Robot wrist, fixed to the roll reducer and holding the tilt reducer. Datum, mm: wrist centre; tilt axis X (right), roll axis Y (to the arm), Z up.

- Roll reducer: Y 300, pilot 200 × 5, M10 on 176 at 54, 78, 102, 126° and opposite.
- Roll-axis bearing 100 × 39.7 from Y 300 forward, then seal 55 × 90 × 10.
- Cross shaft, Y 200: bearing 47 × 14 at X 46; its cap at X 66, four M5 on 62. Left cap: X −104, pilot 88, six M5 on 100.
- Two module 2 trains, X −65 to −92: 40, 50, 60 teeth at Y 200, 110, 0. Idler pin 12.
- Tilt reducer: X −41, from the right, spigot 179, twelve M8 on 193, turned 14°.
- Dome: X −104, pilot 179, eight M6 on 200.
- Guard: M6 at X ±36, Y 196, Z 67.
- Grease inside; 3,100 N m about Y, 3,000 about X.
- 100 yearly.

Every gear centre depends on this piece, so I make it as one ductile iron casting and bore its bearing seats and pilots afterwards. One core forms the whole grease room.

The two trains run side by side in a single cheek on the left. Their room is 35 mm wide and 110 high, just over the 104 mm tips of the idlers. The idler pin is reamed through the outer wall and ends in the inner one, so it is held at both ends.

At the arm's end the neck widens from 54 to 100 mm radius. Behind the flange lies a groove of 76 mm radius, so the load enters the flange through the 26 mm of iron round the bearing, and the flange's back is turned. This gives the roll reducer's nuts a flat seat and room for a spanner, with 18 mm of iron under them.

Threads under cap and dome stay outside the bores. But all six M5 and two of the M6, at Y 92, pass through the 8 mm wall into the grease, so their screws need a sealing thread locker. Those two M6 screws, and the two M5 at Y 157, may enter no more than 11 mm, as the idler's teeth begin at 12. The guard gets two small raised seats.

CAD program (FreeCAD, mm):

```python
"""Wrist housing."""

import math
import FreeCAD as App
import Part
from FreeCAD import Vector

PITCH = {5: 0.8, 6: 1, 8: 1.25}
CLEAR = {10: 11}
STOCK, DRAFT = 3, 1.5  # castings
LEAD_IN = 0.8  # at the mouth of each milled bore
TIGHT = 0.012


def ring(d, count):
    """A bolt circle: so many holes straddling the axes, or holes at the angles listed."""
    angles = [(k + 0.5) * 360 / count for k in range(count)] if isinstance(count, int) else count
    return [(d / 2 * math.cos(math.radians(angle)), d / 2 * math.sin(math.radians(angle))) for angle in angles]


def toward(face):
    return Vector(*[int(face[0] + "1") * (axis == face[1]) for axis in "XYZ"])


def on(face, level, points):
    """Places on the face that looks along "+X", "-Z" and so on; points give the other two coordinates."""
    k = "XYZ".index(face[1])
    x, z = Vector(0, 1, 0) if k == 0 else Vector(1, 0, 0), toward(face)
    turned = App.Rotation(x, z.cross(x), z, "ZXY")
    return [App.Placement(Vector(*p[:k], level, *p[k:]), turned) for p in points]


def at(face, level, point=(0, 0)):
    return on(face, level, [point])[0]


def spin(angle):
    return App.Placement(Vector(0, 0, 0), App.Rotation(Vector(0, 0, 1), angle))


def within(frame, places):
    return [frame * place for place in places]


def outline(corners):
    """A face in the XZ plane through corners (u, v), or (u, v, radius) where one is rounded."""
    points = [Vector(corner[0], 0, corner[1]) for corner in corners]
    bends = []
    for k, (u, v, *radius) in enumerate(corners):
        point = points[k]
        if radius:
            r = radius[0]
            before = (points[k - 1] - point).normalize()
            after = (points[(k + 1) % len(points)] - point).normalize()
            half = before.getAngle(after) / 2
            middle = (before + after).normalize()
            bends.append([
                point + before * (r / math.tan(half)),
                point + middle * (r / math.sin(half) - r),
                point + after * (r / math.tan(half)),
            ])
        else:
            bends.append([point])
    edges = []
    for bend, following in zip(bends, bends[1:] + bends[:1]):
        if len(bend) == 3:
            edges.append(Part.Arc(*bend).toShape())
        edges.append(Part.LineSegment(bend[-1], following[0]).toShape())
    return Part.Face(Part.Wire(edges))


def turn(corners, place, angle=360):
    """Revolves corners (radius, z) about a place's z."""
    solid = outline(corners).revolve(Vector(0, 0, 0), Vector(0, 0, 1), angle)
    return solid.transformed(place.toMatrix())


def drill(places, d, depth, point=0, drilled=0):
    """Like holes; each place is a mouth, with z out of the metal. A blind hole ends in a drill point."""
    r = d / 2
    floor = [(point, -depth), (point, -drilled), (0, -drilled - 0.6 * point)] if point else [(0, -depth)]
    corners = list(dict.fromkeys([(0, 0), (r, 0), (r, -depth), *floor]))
    return [turn(corners, place) for place in places]


def tapped(places, size, depth, blind=True):
    """A blind thread has two pitches of drilled hole under it."""
    if not blind:
        return drill(places, size, depth)
    pitch = PITCH[size]
    return drill(places, size, depth, round(size - pitch + 0.01, 1) / 2, depth + 2 * pitch)


def cleared(places, size, depth):
    return drill(places, CLEAR[size], depth)


def reamed(places, d, depth):
    return drill(places, d, depth, round(d - 0.2, 1) / 2, depth)


def mastering(frame, angle, r, z):
    """One of a pair of holes across a joint: a gauge's two pins enter them when the axis stands at its reference"""
    return reamed([frame * spin(angle) * at("+X", r + 2, (0, z))], 6, 12)


def seat(place, d, depth=0, rise=14, lead_in=True):
    """A machined round: a bore with a lead-in, depth under its mouth; or with no depth a face, cleared to rise."""
    r = d / 2
    if depth:
        mouth = [(r, -LEAD_IN), (r + LEAD_IN, 0)] if lead_in else [(r, 0)]
        return turn([(0, -depth), (r, -depth), *mouth, (0, 0)], place)
    return turn([(0, 0), (r, 0), (r, rise), (0, rise)], place)


def relief(place, d, depth):
    """A plain bore under a seat."""
    return seat(place, d, depth, lead_in=False)


def flange_back(inside, outside, z):
    """The ring that is turned off the back of the cast flange, to seat its nuts."""
    return [(inside / 2, z - 6), (outside / 2, z - 6), (outside / 2, z), (inside / 2, z)]


def rod(radius, axis, low, high, centre=(0, 0)):
    """A cylinder along an axis; its centre gives the other two coordinates."""
    return Part.makeCylinder(radius, high - low).transformed(at("+" + axis, low, centre).toMatrix())


def lying(radius, axis, low, high, centre=(0, 0)):
    """A cylinder that lies in the parting; its ends lean in from there."""
    reach = radius + 1
    lean = math.tan(math.radians(DRAFT)) * reach
    wedge = outline([(low, 0), (low + lean, -reach), (high - lean, -reach), (high, 0), (high - lean, reach), (low + lean, reach)])
    wedge.translate(Vector(0, -500, 0))
    wedge = wedge.extrude(Vector(0, 1000, 0))
    if axis == "Y":
        wedge.rotate(Vector(0, 0, 0), Vector(0, 0, 1), 90)
    return rod(radius, axis, low - 1, high + 1, centre).common(wedge)


def standing(radius, centre, foot, top):
    """A boss along the pull, which narrows from foot to top."""
    height = top - foot
    return Part.makeCone(radius, radius - height * math.tan(math.radians(DRAFT)), height, Vector(*centre, foot))


FOREARM_FALL = 44
NIPPLE = 8  # each grease bath has a nipple, and a plug that is taken out while it is filled
R4_OUTPUT, R4_OUTPUT_BOLTS = 200, (176, (54, 78, 102, 126, 234, 258, 282, 306))
R5_SPIGOT, R5_LENGTH, R5_BACK, R5_CASE_BOLTS = 179, 66, 44, (193, 12)
B6204 = (20, 47, 14)
B3309 = (45, 100, 39.7)
B6201 = (12, 32, 10)
SEAL_55 = (55, 90, 10)
J4_FACE, CROSS = 300, 200  # the J4 reducer's output, and the cross axis of the bevel gears, behind the wrist centre
R4_AT = at("+Y", J4_FACE)
R5_FACE = 3
R5_SQUARE = at("-X", R5_FACE)
R5_AT, J5_MARK = R5_SQUARE * spin(FOREARM_FALL - 30), 270  # so that its output bolts straddle J6's bevel gear
WRIST_IDLER_R, BEND_R = 50, 60  # pitch radii; two like trains run side by side from the cross axis to J5's
WRIST_IDLER_Y = BEND_R + WRIST_IDLER_R
DRUM_R, DRUM_FACE, DOME_FACE, COVER_SPIGOT = 110, R5_FACE - R5_BACK, -104, 8
WRIST_ARM = [(-42, 0), (-55, 64, 10), (-102, 64, 14), (-110, 0)]  # half of the section between drum and neck: x, z, fillet
TRAIN_ROOM_R, TRAIN_WALLS = 55, (-96, -61)
CROSS_R, CROSS_CHAMBER, CROSS_MOUTH, CROSS_BOSS = 57, 94, 88, 41
WRIST_FLANGE_R = 118
WRIST_FLANGE_Y = 282
NECK = [(0, CROSS), (54, CROSS), (100, 242, 8), (100, 258, 3), (76, 261, 3), (76, WRIST_FLANGE_Y), (0, WRIST_FLANGE_Y)]  # taper, second ring, and the groove in which J4's nuts lie
WRIST_BACK, NECK_CORE, NECK_SEAL = flange_back(156, 240, WRIST_FLANGE_Y), 41, J4_FACE - B3309[2] - SEAL_55[2] - 1
BEVEL_BACK = 46
BEVEL_CAP_FACE = 66
BEVEL_CAP_SCREWS = ring(62, 4)
CROSS_AT = at("-X", 0, (CROSS, 0))
NECK_CAP_AT = CROSS_AT * at("-Z", -BEVEL_CAP_FACE)
DOME_AT, DOME_SCREWS = at("-X", DOME_FACE), ring(200, 8)
CROSS_CAP_AT, CROSS_CAP_SCREWS = at("-X", DOME_FACE, (CROSS, 0)), ring(100, 6)
NECK_GUARD_Z = 67
NECK_GUARD_SCREWS = [(-36, 196), (36, 196)]
WRIST_CUTS = [
    seat(DOME_AT, 2 * DRUM_R + 16),
    seat(DOME_AT, R5_SPIGOT, COVER_SPIGOT + 1),
    seat(CROSS_CAP_AT, 120),
    seat(CROSS_CAP_AT, CROSS_MOUTH, COVER_SPIGOT + 1),
    seat(at("+X", DRUM_FACE), 2 * DRUM_R + 8),
    seat(at("+X", DRUM_FACE), R5_SPIGOT, R5_LENGTH - R5_BACK + 1),
    seat(NECK_CAP_AT, 2 * CROSS_BOSS + 4, rise=36),
    seat(NECK_CAP_AT, B6204[1], BEVEL_CAP_FACE - BEVEL_BACK + 1),
    seat(at("+Y", J4_FACE + 5), 260),
    seat(at("+Y", J4_FACE + 5), R4_OUTPUT, 5),
    seat(at("+Y", J4_FACE), B3309[1] - TIGHT, B3309[2]),
    seat(at("+Y", J4_FACE - B3309[2]), SEAL_55[1], SEAL_55[2] + 1),
    relief(at("+Y", NECK_SEAL), 86, 16),
]
IDLER_PIN = reamed([at("-X", DOME_FACE, (WRIST_IDLER_Y, 0))], B6201[0], 51)
WRIST_HOLES = [
    *cleared(within(R4_AT, on("+Z", 0, ring(*R4_OUTPUT_BOLTS))), 10, J4_FACE - WRIST_FLANGE_Y),
    *tapped(within(R5_AT, on("-Z", R5_BACK, ring(*R5_CASE_BOLTS))), 8, 14),
    *tapped(within(DOME_AT, on("+Z", 0, DOME_SCREWS)), 6, 13),
    *tapped(within(CROSS_CAP_AT, on("+Z", 0, CROSS_CAP_SCREWS)), 5, COVER_SPIGOT, False),
    *tapped(within(NECK_CAP_AT, on("+Z", 0, BEVEL_CAP_SCREWS)), 5, 10),
    *tapped(on("+Z", NECK_GUARD_Z, NECK_GUARD_SCREWS), 6, 10),
    *mastering(R4_AT, 0, WRIST_FLANGE_R, -8),
    *mastering(R5_AT, J5_MARK, DRUM_R, R5_BACK + 12),
    *IDLER_PIN,
]
WRIST_TOOLING = [
    hole
    for face, x in (("-X", -106), ("+X", -49))
    for hole in drill(on(face, x, [(133, -42), (133, 42)]), NIPPLE, 12)
]  # they hold the casting on the machine's table and drain it; then they take one nipple and three plugs


def wrist_outside():
    arm = outline(WRIST_ARM + [(x, -z, *r) for x, z, *r in WRIST_ARM[-2:0:-1]])
    arm.translate(Vector(0, 60, 0))
    body = arm.extrude(Vector(0, CROSS - 60, 0))
    pieces = [
        turn([(z, -x, *r) for x, z, *r in WRIST_ARM], CROSS_AT * spin(-90), 180),
        lying(DRUM_R, "X", DOME_FACE - STOCK - 3, DRUM_FACE + STOCK + 3),
        lying(CROSS_R, "X", DOME_FACE - STOCK - 2, BEVEL_CAP_FACE - 9, (CROSS, 0)),
        lying(CROSS_BOSS, "X", 0, BEVEL_CAP_FACE + STOCK + 1, (CROSS, 0)),
        turn(NECK, at("+Y", 0) * spin(180)),  # its seam lies inside the arm
        lying(WRIST_FLANGE_R, "Y", WRIST_BACK[0][1] + 0.5, J4_FACE + 5 + STOCK + 3),
    ]
    pieces += [standing(11, centre, 45, NECK_GUARD_Z) for centre in NECK_GUARD_SCREWS]
    for piece in pieces:
        body = body.fuse(piece)
    return body


def train_room():
    """A band round J5's axis and the cross axis, with its edges rounded."""
    (low, high), r = TRAIN_WALLS, TRAIN_ROOM_R
    band = Part.Wire([
        Part.Arc(Vector(low, 0, r), Vector(low, -r, 0), Vector(low, 0, -r)).toShape(),
        Part.LineSegment(Vector(low, 0, -r), Vector(low, CROSS, -r)).toShape(),
        Part.Arc(Vector(low, CROSS, -r), Vector(low, CROSS + r, 0), Vector(low, CROSS, r)).toShape(),
        Part.LineSegment(Vector(low, CROSS, r), Vector(low, 0, r)).toShape(),
    ])
    room = Part.Face(band).extrude(Vector(high - low, 0, 0))
    return room.makeFillet(3, [e for e in room.Edges if e.BoundBox.XLength < 1])


def wrist_room():
    return [
        train_room(),
        lying(R5_SPIGOT / 2 - STOCK, "X", DOME_FACE - 35, DRUM_FACE + 35),
        lying(CROSS_MOUTH / 2 - STOCK, "X", DOME_FACE - 35, 0, (CROSS, 0)),
        rod(CROSS_CHAMBER / 2, "X", TRAIN_WALLS[1] - 5, BEVEL_BACK, (CROSS, 0)),
        lying(B6204[1] / 2 - STOCK, "X", 0, BEVEL_CAP_FACE + 30, (CROSS, 0)),
        lying(B3309[1] / 2 - 4, "Y", J4_FACE - B3309[2] + STOCK, J4_FACE + 40),
        rod(NECK_CORE, "Y", CROSS, J4_FACE - B3309[2] + 2 * STOCK),
    ]


def make_wrist_housing():
    housing = wrist_outside()
    for tool in wrist_room() + WRIST_CUTS + WRIST_HOLES + WRIST_TOOLING:
        housing = housing.cut(tool)
    housing = housing.cut(turn(WRIST_BACK, at("+Y", 0)))
    return housing.removeSplitter()


result = make_wrist_housing()
Part.show(result)
```
